This see-through cover forms the lower body of a small toy robot. Datum: centre plane x, y backwards, floor z; mm.
1. Base plate: joint at z 7.3; 2 mm screws from below at (0, -13.2), where a tower ends at z 12 with a 4.5 recess, 0.5 deep, and (±15.35, 27).
2. Wheels: 2 mm axles, which grip by a knurl 2.2 across, at z 9.3, y -14.3 and 35.2; inner faces x ±19.7; 90 N pull.
3. Leg: 2 mm pin, knurled likewise, 3.6 head, at y -4.5, z 22.2; 25.5 wide there, 24.8 when folded back. Upright it stands on z 21.7 ahead of y -7.8; springs push forward there with 34 N mm, and with 78 when the leg is folded.
4. Claws' flange behind the front wall: 29 wide, y -26.9 to -23.6, top z 12.6.
5. Trims from above: 2 mm pegs at (±7.75, -23.3/-15) and (±15.75, 5/13.5); tabs x ±13.9–16.5, y 17.8–20.6, bottom z 20.
6. Damp floors; 100,000 yearly.

The folded leg needs an open lane, so the shell is a bonnet in front with a rail running back on each side, all in one moulding. Clear ABS gives the look. With 1.5 mm walls, 1 degree of draft and an open underside, it lifts straight off its core. Slides from both sides form the axle and ankle holes.

A wall alone would hold an axle poorly. Behind each one stands a block 4 mm wide, which gives about 6.3 mm of grip in a 1.97 mm hole.

Two knuckles, 4.5 mm thick, stand on the rails at x 12.9 and hold the leg's pin. The bonnet's flat top is the leg's stop, and its rear wall, which runs on through the rails, takes the springs' push.

The front screw's boss hangs from the roof to z 12, and its 0.5 mm spigot locates in the tower. A cross web, 17 mm wide, braces it when a wheel is pulled sideways. Behind the nose, the wall is thickened to a flat seat for the claws' flange.

The model, in build123d:

```python
"""Foot shell. Bonnet and both rails in one moulding, open below."""

import math
from functools import cache
from build123d import *

def rect(u0, u1, v0, v1, *radius):
    return [(u0, v0, *radius), (u1, v0, *radius), (u1, v1, *radius), (u0, v1, *radius)]


def flipped(outline):
    return [(-u, *rest) for u, *rest in reversed(outline)]


def symmetric(half):
    return half + [corner for corner in flipped(half) if corner[0]]


def circle(centre, diameter):
    return (*centre, diameter)


WALL = 1.5
DRAFT = 1.0
CORE_DRAFT = 0.6  # bosses, ribs and bores
LINE_WIDTH, LINE_DEPTH = 0.4, 0.25  # engraved panel lines
GLUE_PLAY = 0.06
PIN_D = 2.0
PIN_GRIP = PIN_D - 0.03
PIN_HEAD_D = 3.6
PEG_D = 2.0  # trims sit on pegs
SCREW = dict(d=2.0, length=6, head_d=3.8, head_h=1.66, pilot=1.6, clear=2.2, sink=4.2, boss=4.2)
SPIGOT = 0.5
BIG_WHEEL_D = 18.6
AXLE_Z = BIG_WHEEL_D / 2
FOOT_AXLES_Y = (-14.3, 35.2)
FOOT_TRACK = 19.7
FOOT_SEAM = 7.3
FOOT_TOP = 21.7
FOOT_BACK, FOOT_HALF = -7.8, 19.1
BONNET_PLAN = symmetric([(0, -29.1), (17.2, -28.3, 2), (FOOT_HALF, -24.5, 3), (FOOT_HALF, FOOT_BACK)])  # its lower edge is square
BONNET_NOSE, BONNET_CREST = (-27.6, 14.5), (-12.6, FOOT_TOP)
BONNET_EDGE, BONNET_LINE_X, BONNET_LINE_Y = 15.8, 14.2, -18
BONNET_VENT_X, BONNET_VENT_Y = (12.2, 13.4), (-24, -20.4)
IN_BONNET, BUMPER_LIP = (0, -15, 10), [(0, -29, 13), (17, -28.2, 13)]
BUMPER_STEP, BUMPER_STEP_Z = [(2.5, -30), (15.5, -30), (14, -28.1), (4, -28.55)], 11.3
RAIL_VENT, RAIL_VENTS_Y = [(0, 8.6), (1.6, 8.6), (4, 11.8), (2.4, 11.8)], (10.5, 14)
RAIL_LINES = [[(-3, 13.6), (8, 13.6), (13, 14.4), (25, 17.6)], [(1.6, 13.6), (1.6, 15.6)]]
RAIL_IN, RAIL_OUT, RAIL_END, RAIL_TOP = 12.6, 18.9, 39.5, 22.2
RAIL_FALL = [(21, RAIL_TOP), (27, 19.4)]
RAIL_MID = (RAIL_IN + RAIL_OUT) / 2
ANKLE = (-4.5, 22.2)
KNUCKLE_IN, KNUCKLE_OUT, KNUCKLE_R = 12.9, 17.4, 2.6
FRONT_SCREW, FRONT_SCREW_Z, FRONT_WEB = (0, -13.2), 12, 8.5  # the web braces the boss against a pull on a wheel
REAR_SCREW = (RAIL_MID - 0.4, 27)
CLAW_FLANGE_Y = (-26.9, -23.6)
INSTEP_X, INSTEP_PEGS_Y = 7.75, (-23.3, -15)
TRIM_PEGS_Y = (5, 13.5)
TAIL_IN = 13.9
TAIL_TAB, TAIL_TAB_W = (17.8, 20.6, 20), 2.6  # from y, to y, down to z
ADD, CUT, KEEP = Mode.ADD, Mode.SUBTRACT, Mode.INTERSECT
WAY = {"x": Vector(1, 0, 0), "y": Vector(0, 1, 0), "z": Vector(0, 0, 1)}


def across(axis, level):
    return {"x": Plane.YZ.offset(level), "y": Plane.XZ.offset(-level), "z": Plane.XY.offset(level)}[axis]


def inset(outline, wall):
    """The outline with every side moved inward by wall."""
    corners = [Vector(u, v) for u, v, *_ in outline]
    turn = math.copysign(1, sum(a.cross(b).Z for a, b in zip(corners, corners[1:] + corners[:1])))
    moved = []
    for k, (_, _, *radius) in enumerate(outline):
        before, after = (corners[k] - corners[k - 1]).normalized(), (corners[(k + 1) % len(corners)] - corners[k]).normalized()
        point = corners[k] + Vector(0, 0, turn).cross(before + after) * (wall / (1 + before.dot(after)))
        moved.append((point.X, point.Y, *[r - wall for r in radius if r - wall > 0.4]))
    return moved


def sketch(plane, outline):
    """A circle, or a polygon with its rounded corners."""
    with BuildSketch(plane, mode=Mode.PRIVATE) as drawn:
        if isinstance(outline, tuple):
            with Locations(outline[:2]):
                Circle(outline[2] / 2)
        else:
            Polygon(*[corner[:2] for corner in outline], align=None)
            for u, v, radius in (corner for corner in outline if len(corner) > 2):
                fillet(drawn.vertices().sort_by_distance((u, v, 0))[0], radius)
    return drawn.sketch


def prism(axis, outline, start, end, lean=0):
    """An extrusion from start to end along the axis, which narrows by the draft angle lean."""
    plane, way = across(axis, start), WAY[axis] * math.copysign(1, end - start)
    with BuildPart(mode=Mode.PRIVATE) as feature:
        extrude(sketch(plane, outline), abs(end - start), dir=way)
        if lean:
            draft([face for face in feature.faces() if abs(face.normal_at().dot(way)) < 0.5], Plane(plane.origin, z_dir=way), lean)
    return feature.part


def pad(axis, outline, start, end, lean=DRAFT, mode=ADD):
    add(prism(axis, outline, start, end, lean), mode=mode)


def pocket(axis, outline, mouth, floor, lean=CORE_DRAFT):
    pad(axis, outline, mouth, floor, lean, CUT)


def hole(axis, centre, diameter, mouth, floor):
    pocket(axis, circle(centre, diameter), mouth, floor, 0)


def pilot(axis, centre, screw, mouth, floor):
    """A drafted hole in which the screw forms its thread."""
    pocket(axis, circle(centre, screw["pilot"] + 0.06), mouth, floor)


def rib(axis, outline, tip, root):
    """In a shell's room: a rib or boss that stays standing, and thickens toward its root."""
    pad(axis, outline, tip, root, -CORE_DRAFT, CUT)


def profile(axis, outline):
    """Keeps what lies inside the outline, seen along the axis."""
    pad(axis, outline, -200, 200, 0, KEEP)


def left_half():
    profile("z", rect(0, 100, -100, 100))


def facet(inside, a, b, c, wall=0, pair=False):
    """Slices off what lies beyond the plane through a, b and c; a pair is mirrored in x."""
    for side in (1, -1) if pair else (1,):
        p, q, r = (Vector(side * x, y, z) for x, y, z in (a, b, c))
        normal = (q - p).cross(r - p).normalized()
        normal *= math.copysign(1, normal.dot(p - Vector(inside)))
        extrude(sketch(Plane(p - normal * wall, z_dir=normal), rect(-300, 300, -300, 300)), 100, dir=normal, mode=CUT)


def engrave(axis, lines, mouth, floor):
    with BuildSketch(across(axis, mouth), mode=Mode.PRIVATE) as strokes:
        for line in lines:
            for (u0, v0), (u1, v1) in zip(line, line[1:]):
                with Locations(((u0 + u1) / 2, (v0 + v1) / 2)):
                    Rectangle(math.hypot(u1 - u0, v1 - v0) + LINE_WIDTH / 2, LINE_WIDTH, math.degrees(math.atan2(v1 - v0, u1 - u0)))
    extrude(strokes.sketch, abs(floor - mouth), dir=WAY[axis] * (floor - mouth), mode=CUT)


def screw_boss(axis, centre, seam, floor):
    """The thread's side: the boss's spigot and the pilot hole."""
    tip = seam - math.copysign(SPIGOT, floor - seam)
    pad(axis, circle(centre, SCREW["boss"]), seam, tip, 0)
    pilot(axis, centre, SCREW, tip, floor)


def on_bonnet(y):
    (y0, z0), (y1, z1) = BONNET_NOSE, BONNET_CREST
    return z0 + (y - y0) * (z1 - z0) / (y1 - y0)


def bonnet_slopes(wall):
    facet(IN_BONNET, (0, *BONNET_NOSE), (1, *BONNET_NOSE), (0, *BONNET_CREST), wall)
    facet(IN_BONNET, (BONNET_EDGE, *BONNET_NOSE), (BONNET_EDGE, *BONNET_CREST), (FOOT_HALF, BONNET_CREST[0], FOOT_TOP - 3), wall, pair=True)


def bonnet_form(wall):
    with BuildPart() as form:
        pad("z", inset(BONNET_PLAN, wall), FOOT_SEAM, FOOT_TOP - wall)
        bonnet_slopes(wall)
        facet(IN_BONNET, *BUMPER_LIP, (0, *BONNET_NOSE), wall, pair=True)
    return form.part


@cache
def rail_form(wall):
    inside = (RAIL_MID, 10, 10)
    with BuildPart() as form:
        pad("z", inset(rect(RAIL_IN, RAIL_OUT, -12, RAIL_END), wall), FOOT_SEAM, RAIL_TOP - wall)
        facet(inside, (0, *RAIL_FALL[0]), (1, *RAIL_FALL[0]), (0, *RAIL_FALL[1]), wall)
        facet(inside, (0, -2, RAIL_TOP), (1, -2, RAIL_TOP), (0, -12, RAIL_TOP - 3.4), wall)
        facet(inside, (RAIL_OUT - 1.5, 0, RAIL_TOP), (RAIL_OUT - 1.5, 1, RAIL_TOP), (RAIL_OUT, 0, RAIL_TOP - 2.2), wall)
    return form.part


def axle_pad(y):
    with BuildPart() as form:
        pad("z", rect(RAIL_OUT - 1, FOOT_TRACK - 0.15, y - 2.9, y + 2.9), FOOT_SEAM, AXLE_Z + 2.9)
        profile("x", [(y - 4, 0), (y + 4, 0), (y + 4, AXLE_Z), (y + 1.2, AXLE_Z + 2.8), (y - 1.2, AXLE_Z + 2.8), (y - 4, AXLE_Z)])
    return form.part


def ankle_knuckle():
    (y, z), r = ANKLE, KNUCKLE_R
    with BuildPart() as form:
        pad("z", rect(KNUCKLE_IN, KNUCKLE_OUT, y - r, y + r), z - 2, z + r + 1)
        profile("x", [(y - r, z - 3), (y + r, z - 3), (y + r, z + r, 1.8), (y - r, z + r, 1.8)])
    return form.part


def foot_half():
    with BuildPart() as half:
        add(bonnet_form(0))
        left_half()
        add([rail_form(0), ankle_knuckle(), *[axle_pad(y) for y in FOOT_AXLES_Y]])
        with BuildPart(mode=CUT):
            add([bonnet_form(WALL), rail_form(WALL)])
            rib("z", rect(-RAIL_MID, RAIL_MID, -30, CLAW_FLANGE_Y[0] - GLUE_PLAY), FOOT_SEAM, FOOT_TOP)  # flat seat for the claws' flange
            rib("z", rect(RAIL_IN, RAIL_OUT, FOOT_BACK - WALL, FOOT_BACK - 0.1), FOOT_SEAM, RAIL_TOP)  # the bonnet's rear wall runs on through the rail
            for y in FOOT_AXLES_Y:
                rib("z", rect(RAIL_IN + 0.4, FOOT_TRACK, y - 2, y + 2), FOOT_SEAM, RAIL_TOP)
            rib("z", rect(RAIL_IN, RAIL_OUT, ANKLE[0] - 2, ANKLE[0] + 2), ANKLE[1] - 2.8, RAIL_TOP)
            rib("z", rect(RAIL_IN, RAIL_OUT, REAR_SCREW[1] - 2, REAR_SCREW[1] + 2), FOOT_SEAM, RAIL_TOP)
        pilot("z", REAR_SCREW, SCREW, FOOT_SEAM, FOOT_SEAM + 6.5)
        for y in FOOT_AXLES_Y:
            hole("x", (y, AXLE_Z), PIN_GRIP, FOOT_TRACK, RAIL_IN - 1)
        hole("x", ANKLE, PIN_GRIP, FOOT_TRACK, RAIL_IN - 1)
        hole("x", ANKLE, PIN_HEAD_D + 0.2, FOOT_TRACK, KNUCKLE_OUT)
        for centre in [(INSTEP_X, y) for y in INSTEP_PEGS_Y] + [(RAIL_MID, y) for y in TRIM_PEGS_Y]:
            hole("z", centre, PEG_D + GLUE_PLAY, RAIL_TOP, 12)
        pocket("z", inset(rect(TAIL_IN, TAIL_IN + TAIL_TAB_W, *TAIL_TAB[:2]), -0.05), RAIL_TOP, TAIL_TAB[2] - 0.2, 0)
        # Step in the bumper, lines and a vent on the bonnet, vents and lines on the rail
        pocket("z", BUMPER_STEP, BUMPER_STEP_Z, FOOT_TOP, -DRAFT)
        ends = (BONNET_NOSE[0] - 1, BONNET_CREST[0] + 1)
        pocket("x", [*[(y, on_bonnet(y) - LINE_DEPTH) for y in ends], (ends[0], RAIL_TOP + 1)], BONNET_LINE_X, BONNET_LINE_X + LINE_WIDTH, 0)
        pocket("x", [*[(y, on_bonnet(y) - 0.45) for y in BONNET_VENT_Y], *[(y, RAIL_TOP) for y in reversed(BONNET_VENT_Y)]], *BONNET_VENT_X, 0)
        level = on_bonnet(BONNET_LINE_Y) - LINE_DEPTH
        pocket("y", [(0, level), (BONNET_EDGE, level), (FOOT_HALF, level - 3), (FOOT_HALF, RAIL_TOP), (0, RAIL_TOP)], BONNET_LINE_Y, BONNET_LINE_Y + LINE_WIDTH, 0)
        for start in RAIL_VENTS_Y:
            pocket("x", [(start + y, z) for y, z in RAIL_VENT], RAIL_OUT, RAIL_OUT - 0.4, 0)
        engrave("x", RAIL_LINES, RAIL_OUT, RAIL_OUT - 0.4)
    return half.part


(nose_y, nose_z), (crest_y, _), floor = BONNET_NOSE, BONNET_CREST, FOOT_TOP - LINE_DEPTH
with BuildPart() as part:
    add(foot_half())
    mirror(about=Plane.YZ)
    pad("z", circle(FRONT_SCREW, SCREW["boss"]), FRONT_SCREW_Z, FOOT_TOP - WALL, -CORE_DRAFT)
    pad("z", rect(-FRONT_WEB, FRONT_WEB, FRONT_SCREW[1] - 0.6, FRONT_SCREW[1] + 0.6), FRONT_SCREW_Z, FOOT_TOP - WALL, -CORE_DRAFT)
    screw_boss("z", FRONT_SCREW, FRONT_SCREW_Z, FRONT_SCREW_Z + 6.5)
    # Centre line
    pocket("x", [(-30, 7), (-28.85, 7), (-28.7, 13), (nose_y + 0.1, nose_z - LINE_DEPTH), (crest_y, floor), (-7, floor), (-7, 23), (-30, 23)], -0.3, 0.3, 0)

result = part.part
```
